This piece holds a drone's satellite mast in the canopy. Mast and canopy lift off together, and the compass on top must keep its heading, so the grip in the canopy has to be firm.

Heights are from the top face of a fixed post on the deck. The post has a 4.5 mm socket, 11 mm deep, which should steady the piece from below and let it slide out upward. The middle of the canopy's skin lies 9.5 mm up, with a rubber grommet in it: 6 mm high when free, 7.8 mm bore, 14 mm across. The mast is a plain 4 mm rod standing on the same axis. It carries a 30 g receiver about 45 mm above the skin, with jolts of 2.5 g. Outdoor use; 500 a year.

The job is to clamp soft rubber by a known amount and still leave a plug below. I turn it in one piece from 6061 bar and anodise it.

An 8 mm waist passes the grommet. It is 5 mm long, so a washer and thin M6 nut drawn against its lower shoulder squeeze the 6 mm rubber by 1 mm, however hard the nut is turned. A 13 mm flange bears on top.

Below the M6 thread, a 4.4 mm tip enters the post's socket by 9 mm. That leaves 2 mm under it, but the thread's lower chamfer lands on the post first if the canopy sits lower than drawn. A thread ending 5.8 mm below the shoulder would leave its 0.8 mm chamfer only 0.4 mm above the post. So the thread ends 5 mm below the shoulder, which leaves 7 - 5 - 0.8 = 1.2 mm and still holds the washer and thin nut, 1.6 + 3.2 = 4.8 mm.

The rod is glued in a 4.1 mm bore, 10 mm deep, which leaves nearly 2 mm of wall in the waist. The load is small: 0.03 x 9.81 x 2.5 x 49 = 36 N mm, or 3.8 MPa in the 4.6 mm undercut.

The model, in CadQuery:

```python
"""Mast stud. Heights are from the waist's lower shoulder, 7 mm above the post's top face."""

import cadquery as cq

GROMMET_H, WAIST_R = 6, 4
MAST_GRIP = GROMMET_H - 1
MAST_STUD = [(1.4, -16), (2.2, -15), (2.2, -5.8), (3, -5), (3, -1.5), (2.3, -1.5), (2.3, 0), (WAIST_R, 0), (WAIST_R, MAST_GRIP), (6.5, MAST_GRIP), (6.5, MAST_GRIP + 1), (2.8, MAST_GRIP + 6)]  # the thread's chamfer ends 1.2 above the post

stud = (
    cq.Workplane("XZ")
    .polyline([(0, MAST_STUD[0][1])] + MAST_STUD + [(0, MAST_STUD[-1][1])])
    .close()
    .revolve(360, (0, 0, 0), (0, 1, 0))
    .cut(cq.Workplane("XY", origin=(0, 0, 1)).circle(2.05).extrude(10))
)

result = stud
```
